- Lower face of a sensor slit that runs round the front half of a robot's skirt. It is seen from above.
- Datum: floor and the robot's vertical axis.
- Visible face: 165 mm high. A lidar beam passes level at 187 mm.
- Outside: ABS skirt panels, inner radius 294 mm at this height.
- Inside: the slit's upright back wall, outer radius 262 mm. For the beam it is open from 182 to 193 mm high, over 176° of its 184°.
- Below: feet that hold the skirt, their tops at 161.9 mm.
- The slit's end blocks stand on this part and reach 10 mm behind the axis.
- A hand may rest on it with 30 N.
- 120 a year.

The gap to fill is a flat half ring, so I cut it from sheet with a router. A laser would melt the edge of ABS, and the fumes contain hydrogen cyanide.

It is 3 mm ABS, the same plastic as the panels, so one adhesive and one paint suit both. With its face at 165 mm its underside is at 162 mm, 0.1 mm above the feet.

The inner edge has a radius of 262.1 mm and the outer edge stops 0.1 to 0.2 mm inside the panels, which leaves room for glue at both. The panels hold the outer edge. The back wall is open for the beam, so its lower strip stiffens the inner edge but hardly holds it up. At worst the hand's 30 N press on the inner edge, 32 mm from the panels: 960 N mm. Over a hand's width of 80 mm the 3 mm sheet has a section modulus of 120 mm³, so it sees 8 MPa, and ABS yields at about 40 MPa. The glue at the panels sees the same 8 MPa, so it must be a structural adhesive that fills the gap. The ring also stiffens the panels below the slit.

It runs 10 mm past the axis, so the end blocks stand fully on it. The face lies 22 mm under the beam. There are no holes.

The part in CadQuery (millimetres):

```python
"""Slit floor. z = 0 is its underside, 162 above the ground; the robot's axis is x = y = 0, and its front faces -y."""

import math
import cadquery as cq

WALL = 3
BOND = 0.1
STRIP = WALL + BOND  # bonded strips lie this far under the skin
BODY = [(65, 300, 300, 300), (115, 299, 299, 299), (165, 297, 297, 297), (276, 287, 282, 282), (393, 267, 257, 256),  # z, half width, front, back
        (509, 240, 221, 220), (626, 207, 183, 181), (690, 189, 168, 161), (730, 179, 171, 152), (775, 176, 182, 154), (825, 185, 194, 160),
        (890, 199, 205, 166), (980, 210, 211, 172), (1090, 212, 210, 177), (1200, 204, 200, 174), (1300, 190, 184, 164), (1409, 184, 178, 158)]
SLIT_LOW = 165
SLIT_R = 262
LEDGE_T = 3
LEDGE_END = 10
BODY_CURVE = cq.Edge.makeSpline([cq.Vector(*row[1:]) for row in BODY], parameters=[row[0] for row in BODY])._geomAdaptor()


def girth(z, depth=0):
    """Half width, front and back of the body at height z, depth under its skin."""
    point, slopes = BODY_CURVE.Value(z), BODY_CURVE.DN(z, 1)
    return [size - depth * math.hypot(1, slope)
            for size, slope in zip((point.X(), point.Y(), point.Z()), (slopes.X(), slopes.Y(), slopes.Z()))]


top = SLIT_LOW

half, front, _ = girth(top, STRIP)
depth = front - BOND
inner = SLIT_R + BOND
end_angle = math.asin(LEDGE_END / depth)
outer_x = half * math.cos(end_angle)
inner_x = math.sqrt(inner**2 - LEDGE_END**2)

ledge = (
    cq.Workplane("XY")
    .moveTo(-outer_x, LEDGE_END)
    .ellipseArc(half, depth, 180 - math.degrees(end_angle), 360)
    .ellipseArc(half, depth, 0, math.degrees(end_angle))
    .lineTo(inner_x, LEDGE_END)
    .threePointArc((0, -inner), (-inner_x, LEDGE_END))
    .close()
    .extrude(LEDGE_T)
)

result = ledge
```
